An encoder rides on a motor's shaft on its own bearings. This part keeps its base from turning, yet lets it follow the shaft. Datum: the motor bracket's rear face, heights to the rear.
- Bracket: two M3 threads opposite each other on a 69 circle, at height 0. The encoder must be adjustable by 6° each way about the shaft.
- Encoder base: two pads at height 6, M3 threads on a 43 circle, at right angles to the bracket's pair. Screws enter from the bracket's side.
- A boss 46 across stands 1.8 high in the middle of the bracket.
- Movement: up to 0.2 mm along the shaft, and slight run-out across it. The push on the encoder's bearings must stay well below their 25 N preload.
- Room: 78 across. About 100 °C, for the motor's life.
- 12,000 a year.

It has to be stiff in one direction, rotation, and soft in the others. A formed sheet does that: hard 301 strip 0.4 thick, blanked and bent on a multi-slide.

The base's screws sit in eyes in the middle of two beams, 33 long and 1.5 wide, across a window in the top plate. Each half beam is about 13 mm free. Pushed 0.2 mm along the shaft, the four halves resist with about 7 N, against 25 N of preload, and see 3 × 193,000 × 0.4 × 0.2 / 13² = 270 MPa, low for hard 301.

Legs 18 wide stand between top plate and feet and bend one way across the shaft; the beams give the other way. Against turning, the legs are loaded edgewise and the beams lengthwise, and hold. The feet have curved slots of 6 degrees each way. The legs stand 28.5 from the axis, clear of the boss.

CAD program (build123d, mm):

```python
"""Flexure. A spring-steel frame that keeps the encoder base from turning, and is the only metal between it and the rear bracket. Its legs give along X, its beams along Y and Z."""

import math
from build123d import *

BRACKET_REAR = -108
BASE_AT = -114  # the encoder's front face
CLEARANCE = {3: 3.4, 4: 4.5, 5: 5.5}
FLANGE = 100
BASE_D = 72
FLEXURE_THICK, FLEXURE_BEND, FLEXURE_ARM, FLEXURE_LEG, FLEXURE_REACH = 0.4, 1.6, 18, 28.9, 38.5
FLEXURE_W, FLEXURE_WINDOW, FLEXURE_PCD, FLEXURE_BEAM, FLEXURE_EYE = 50, (33, 53), 43, 1.5, 7
FLEXURE_H = BRACKET_REAR - BASE_AT
FOOT_PCD = 69
FOOT_TRIM = 6


def polar(radius, angle):
    return radius * math.cos(math.radians(angle)), radius * math.sin(math.radians(angle))


def circle_of(pcd, count, start=0):
    return [polar(pcd / 2, start + k * 360 / count) for k in range(count)]


def half_section(points, rounds=()):
    """A section through the axis from (radius, z) points; rounds are (radius, z, fillet)."""
    with BuildSketch(Plane.XZ) as section:
        with BuildLine():
            Polyline(*points, close=True)
        make_face()
        for r, z, radius in rounds:
            fillet(section.vertices().sort_by_distance((r, z, 0))[0], radius)
    return section.sketch


def flexure_plan(spread=0):
    """The flexure from above, with its arms along X; spread moves each foot out, as in the blank."""
    corner, eyes = math.sqrt(FLEXURE_REACH**2 - (FLEXURE_ARM / 2) ** 2) + spread, circle_of(FLEXURE_PCD, 2, 90)
    with BuildSketch() as plan:
        with BuildLine():
            for side in (1, -1):
                ThreePointArc((side * corner, -FLEXURE_ARM / 2), (side * (FLEXURE_REACH + spread), 0), (side * corner, FLEXURE_ARM / 2))
                Line((-corner, side * FLEXURE_ARM / 2), (corner, side * FLEXURE_ARM / 2))
        make_face()
        add(Circle(BASE_D / 2, mode=Mode.PRIVATE) & Rectangle(FLEXURE_W, BASE_D + 1, mode=Mode.PRIVATE))
        Rectangle(*FLEXURE_WINDOW, mode=Mode.SUBTRACT)
        with Locations(*eyes):
            Rectangle(FLEXURE_WINDOW[0], FLEXURE_BEAM)
            Circle(FLEXURE_EYE / 2)
        fillet(plan.vertices(), 1)
        with Locations(*eyes):
            Circle(CLEARANCE[3] / 2, mode=Mode.SUBTRACT)
        for angle in (0, 180):
            with BuildLine(mode=Mode.PRIVATE) as trim:
                CenterArc(polar(spread, angle), FOOT_PCD / 2, angle - FOOT_TRIM, 2 * FOOT_TRIM)
            SlotArc(trim.edge(), CLEARANCE[3], mode=Mode.SUBTRACT)
    return plan.sketch


t, inner, outer = FLEXURE_THICK, FLEXURE_BEND, FLEXURE_BEND + FLEXURE_THICK
corners = [(FLEXURE_LEG, FLEXURE_H, outer), (FLEXURE_LEG, t, inner), (FLEXURE_LEG - t, 0, outer), (FLEXURE_LEG - t, FLEXURE_H - t, inner)]
upper = [(FLEXURE_LEG, FLEXURE_H), (FLEXURE_LEG, t), (FLANGE, t)]
lower = [(FLANGE, 0), (FLEXURE_LEG - t, 0), (FLEXURE_LEG - t, FLEXURE_H - t)]
side = [*upper, *lower]
with BuildPart() as flexure:
    extrude(half_section([*side, *[(-x, z) for x, z in side[::-1]]], [(way * x, z, r) for x, z, r in corners for way in (1, -1)]), amount=BASE_D, both=True)
    extrude(flexure_plan(), amount=2 * FLEXURE_H, both=True, mode=Mode.INTERSECT)

result = flexure.part
```
